Each spray head charges its droplets with a brass ring at 7 kV. The ring is 34.4 mm inside, 43.6 mm outside and 3 mm thick. Everything round it gets wet, and no wet surface may be live. Design the insulating carrier it is potted into.

Datum is the front face of the head's barrel, on the jet's axis. The carrier rests on that face, whose wall runs from 22 to 24 mm radius. A screwed nose cap clamps it from the front, with a pocket 48.4 mm across and 6 mm deep. The ring's lead arrives from behind, 19.5 mm off the axis.

The nozzle's opening is 13.5 mm behind the datum and sprays a 60 degree cone, which must not hit the carrier. Around it flow 0.0164 m³/s of air, which have to leave at 20 m/s or more. Farm chemicals, outdoors. Eleven heads a machine, 330 carriers a year.

The bore is caught between spray and air. At the front face the cone has grown to 20.5 × tan 30° = 11.8 mm radius. For 20 m/s the bore may be 32 mm at most. I take 30 mm: the spray clears it by 3 mm, and the air leaves at 0.0164 / 707 mm² = 23 m/s.

Outside it is 48 mm, an easy fit in the cap's pocket, and 7 mm high, 1 mm more than the pocket is deep, so the cap clamps it on the barrel. A trough 5 mm deep, from 17 to 22 mm radius, opens to the rear. The ring goes to its bottom with 0.2 mm of play, and 2 mm of potting closes it. That leaves 2 mm of insulation on every side, or 3.5 kV per millimetre, which sound PVC withstands. The lead enters through the potting, away from the jet.

PVC also stands up to the chemicals. For 330 a year I turn it from tube, part it off and mill the trough, so no mould is needed.

The model, in OpenSCAD:

```openscad
// Ring holder. The ring is potted in its trough, 2 mm inside the plastic all round: no wet face is live.

$fn = 96;
eps = 0.01;

holder = [30, 48, 7];
holder_wall = 2;
trough_radii = [holder[0] / 2 + holder_wall, holder[1] / 2 - holder_wall];
trough_depth = holder[2] - holder_wall;

inner = holder[0];
outer = holder[1];
height = holder[2];
near = trough_radii[0];
far = trough_radii[1];

rotate_extrude()
    difference() {
        polygon([
            [inner / 2, 0],
            [outer / 2, 0],
            [outer / 2, height - 0.4],
            [outer / 2 - 0.4, height],
            [inner / 2 + 1, height],
            [inner / 2, height - 1]
        ]);
        translate([near, -eps])
            square([far - near, trough_depth + eps]);
    }
```
